Heat path from a motor controller's board to its aluminium case. Datum: the board's centre, x along its 68 mm side, y along its 79 mm side.

- **Gap:** 1 mm, from y = −11 to the board's edge at +39.5, flat on both sides but for a pocket in the case under each soldered pin, 6 mm wide and 1.2 mm deep. Beyond −11 the case drops away for tall chips.
- **Board corners:** cut off by 3 mm.
- **In the way:** a 16 mm tube at the centre; M3 screws at (−12.5, 1), (13, 2) and (±29, 32); soldered pins 3.4 mm thick, standing out 0.5 mm, at (2, 31), (9, 31), (16, 31) and (−22, ±4.5).
- **Duty:** 24 W in hover, at 52 V. No current may reach the case.
- **Afterwards:** resin is poured over the board.
- **Quantity:** 2,000 a year.

The gap must conduct heat but not current, and take up the unevenness of solder and board. A soft sheet of ceramic-filled silicone, 3 W/m K and 1 mm thick, does both.

It covers only the part of the board that has the case's floor under it, 68 × 50.5 mm, and ends at y = −11, where the floor drops away. After the holes about 31 cm² is left. Spread evenly, 24 W drops 24 × 0.001 / (3 × 0.0031) = 2.6 K across it. Right under the transistors it will be more.

The soldered pins pass through 4 mm holes, so they don't lift the board off the pad. The screw holes are 3.2 mm and the centre hole 16 mm. The two outer corners are cut like the board's.

All edges are straight through, so a rule die cuts the pad from sheet in one stroke.

The model, in CadQuery:

```python
"""Thermal pad. Ceramic-filled silicone of 3 W/m K."""

import cadquery as cq

PHASE_Y, PHASE_PITCH = 31, 7
CASE_X = -9
SUMP_Y = -11
ESC_L = 68
ESC_W = 79
PAD_T = 1
CHIMNEY_D = 16
ESC_SCREWS = [(-12.5, 1), (13, 2), (-29, 32), (29, 32)]
COUPLINGS = {"Phase": ((-CASE_X, PHASE_Y), [(k * PHASE_PITCH, 0) for k in (-1, 0, 1)]),
             "Supply": ((-25, 0), [(3, 4.5), (3, -4.5)])}  # the soldered pins, in two groups
LEAD_ENDS = [(at[0] + x, at[1] + y) for at, poles in COUPLINGS.values() for x, y in poles]
RELIEF_D = 6  # the case's pockets under the pins

pad = (
    cq.Workplane("XY", origin=(0, SUMP_Y, 0))
    .box(ESC_L, ESC_W / 2 - SUMP_Y, PAD_T, centered=(True, False, False))
    .edges("|Z and >Y")
    .chamfer(3)
    .faces(">Z")
    .workplane(origin=(0, 0, PAD_T))
    .hole(CHIMNEY_D)
    .pushPoints(ESC_SCREWS)
    .hole(2 * 1.6)
    .pushPoints(LEAD_ENDS)
    .hole(RELIEF_D - 2)
)

result = pad
```
